- One of two folding blades on a drone rotor that turns anticlockwise seen from above.
- Datum: blade pivot, 40 mm from the rotor axis. The next rotor's axis is 750 mm from this one and carries the same size of propeller.
- Pivot: an 8 mm post in a knurled brass bush, 10 mm outside and 9 mm long. Friction washers of 16 mm press on both faces, 9 mm apart.
- Fold stops: the two round ends of a 4 mm wall, centred 19 mm from the pivot, at 140° either side of the straight-out direction. The blade must fold 97° each way.
- Thrust per blade: 26 N at 2,800 rpm, 74 N at 4,600 rpm.
- Pitch: 203 mm per turn.
- Rain, -10 to 50 °C.
- 1,200 a year.

A twisted blade in 1,200 matched copies a year suits a mould. Glass-filled nylon gives the stiffness, and the brass bush is moulded in.

The blade reaches 315.5 mm from its pivot, a 711 mm propeller with 38 mm between neighbouring tips. The chord is widest near the root, at about 61 mm, and falls to 28 mm. Thickness falls from 5.8 to 2 mm.

The root is 22 mm wide and 9 mm thick. Its 11 mm half-width meets the stops at 97°. The pull at 4,600 rpm is estimated at 2.3 kN. Beside the bush, 12 × 9 mm remains, so the eye sees 21 MPa.

A solid 9 mm root would cool slowly and sink. Three slots, 1.8 mm wide and 5.5 mm deep, core it from below. They run along the pull, so the ribs between them carry it at full depth.

The part in FreeCAD (millimetres):

```python
"""Propeller blade CCW."""

import math
import FreeCAD as App
import Part
from FreeCAD import Vector

PIVOT_R, PROP_R, PROP_PITCH = 40, 355.5, 203
BLADE_BUSH_D = 10
ROOT_R = 11
ROOT_T = 9
ROOT_NECK = 16
ROOT_L = 42
ROOT_SLOTS, ROOT_SLOT_W, ROOT_SLOT_DEPTH = (((6, -6.2), (31, -4)), ((9, 0), (39, 0)), ((6, 6.2), (29, 3.8))), 1.8, 5.5  # they core the root from below
BLADE_ROWS = ((13, 8, -8, 5.5, 0), (25, 12.5, -19, 5.8, 0.4), (40, 15.5, -35, 5.8, 0.75), (58, 18, -43, 5.4, 0.95), (80, 18.5, -42.5, 4.8, 1), (120, 18, -38, 4.1, 1), (180, 17, -31, 3.6, 1), (250, 15, -23, 2.8, 1), (PROP_R - PIVOT_R, 13, -15, 2, 1))
BLADE_CAMBER, BLADE_EDGE = 0.06, 0.8  # a rotor gives 53 N at 2800 rpm, and 148 N for 4.9 N m at 4600, where the neck bears 46 MPa and the eye 22 net


def outline(discs, z, inset=0):
    """The wire at height z round discs (x, y, radius), given counterclockwise, moved in by inset."""
    normals = []
    for (x1, y1, r1), (x2, y2, r2) in zip(discs, discs[1:] + discs[:1]):
        dx, dy = x2 - x1, y2 - y1
        normals.append(math.degrees(math.atan2(dy, dx) - math.acos((r1 - r2) / math.hypot(dx, dy))))
    arcs = []
    for i, (x, y, r) in enumerate(discs):
        start = normals[i - 1]
        sweep = (normals[i] - start) % 360
        arcs.append(Part.makeCircle(r - inset, Vector(x, y, z), Vector(0, 0, 1), start, start + sweep))
    edges = []
    for arc, following in zip(arcs, arcs[1:] + arcs[:1]):
        edges += [arc, Part.makeLine(arc.Vertexes[-1].Point, following.Vertexes[0].Point)]
    return Part.Wire(edges)


def blade_row(x):
    """The row at span x, on curves that pass through the given rows and never overshoot them."""
    rates = [[(v - u) / (b[0] - a[0]) for u, v in zip(a, b)] for a, b in zip(BLADE_ROWS, BLADE_ROWS[1:])]
    slopes = [rates[0], *([2 * p * q / (p + q) if p * q > 0 else 0 for p, q in zip(a, b)] for a, b in zip(rates, rates[1:])), rates[-1]]
    k = max(i for i, row in enumerate(BLADE_ROWS[:-1]) if row[0] <= x)
    h = BLADE_ROWS[k + 1][0] - BLADE_ROWS[k][0]
    t = (x - BLADE_ROWS[k][0]) / h
    return [(1 + 2 * t) * (1 - t) ** 2 * a + t * (1 - t) ** 2 * h * p + t * t * (3 - 2 * t) * b + t * t * (t - 1) * h * q for a, b, p, q in zip(BLADE_ROWS[k], BLADE_ROWS[k + 1], slopes[k], slopes[k + 1])]


BLADE_SECTIONS = [blade_row(BLADE_ROWS[0][0] + (BLADE_ROWS[-1][0] - BLADE_ROWS[0][0]) * i / 22) for i in range(23)]


def blade_point(row, along, side):
    """A point of a blade section: along from 0 at the leading to 1 at the trailing edge; side +1 on top, -1 below, 0 on the camber line."""
    x, lead, trail, thick, share = row
    slope = share * PROP_PITCH / (2 * math.pi * (x + PIVOT_R))
    y = lead + (trail - lead) * along
    half = 5 * (thick - 0.3 * BLADE_EDGE) * (0.2969 * along**0.5 - 0.126 * along - 0.3516 * along**2 + 0.2843 * along**3 - 0.1036 * along**4) + BLADE_EDGE / 2 * along
    camber = share * BLADE_CAMBER * (lead - trail) * (4 * along * (1 - along) - 0.8)
    return Vector(x, y, slope * y + camber + side * half - 0.3)


def root_slots():  # along the pull, so that the ribs between them keep their depth
    slots = []
    for start, end in ROOT_SLOTS:
        discs = [(*start, ROOT_SLOT_W / 2), (*end, ROOT_SLOT_W / 2)]
        bottom = outline(discs, -ROOT_T / 2)
        top = outline(discs, -ROOT_T / 2 + ROOT_SLOT_DEPTH, ROOT_SLOT_DEPTH * math.tan(math.radians(1)))
        slots.append(Part.makeLoft([bottom, top], True, True))
    return slots


def make_root():
    """The root, with corners of radius 2 and a draft of 1.5 degrees both ways from its middle."""
    corners = [Vector(x, y, 0) for x, y in ((0, -ROOT_R), (ROOT_NECK, -ROOT_R), (ROOT_L, -3), (ROOT_L, 2), (ROOT_NECK, ROOT_R), (0, ROOT_R))]
    radius = 2
    discs = [(0, 0, ROOT_R)]
    for before, corner, after in zip(corners, corners[1:], corners[2:]):
        u = (before - corner).normalize()
        v = (after - corner).normalize()
        centre = corner + (u + v) * (radius / u.cross(v).Length)
        discs.append((centre.x, centre.y, radius))
    draft = math.tan(math.radians(1.5))
    return Part.makeLoft([outline(discs, z, abs(z) * draft) for z in (-ROOT_T / 2, 0, ROOT_T / 2)], True, True)


def make_blade_ccw():
    stations = [(1 - math.cos(math.pi * i / 7)) / 2 for i in range(8)]
    sections = []
    for row in BLADE_SECTIONS:
        points = [blade_point(row, s, 1) for s in stations[::-1]] + [blade_point(row, s, -1) for s in stations[1:]]
        curve = Part.BSplineCurve()
        curve.interpolate(points)
        sections.append(Part.Wire([curve.toShape(), Part.makeLine(points[-1], points[0])]))
    blade = Part.makeLoft(sections, True, False, False, 8)
    blade = blade.fuse(make_root()).removeSplitter()
    blade = blade.cut(Part.makeCylinder(BLADE_BUSH_D / 2, 2 * ROOT_T, Vector(0, 0, -ROOT_T)))  # moulded round its bush
    for slot in root_slots():
        blade = blade.cut(slot)
    return blade.removeSplitter()


result = make_blade_ccw()
Part.show(result)
```
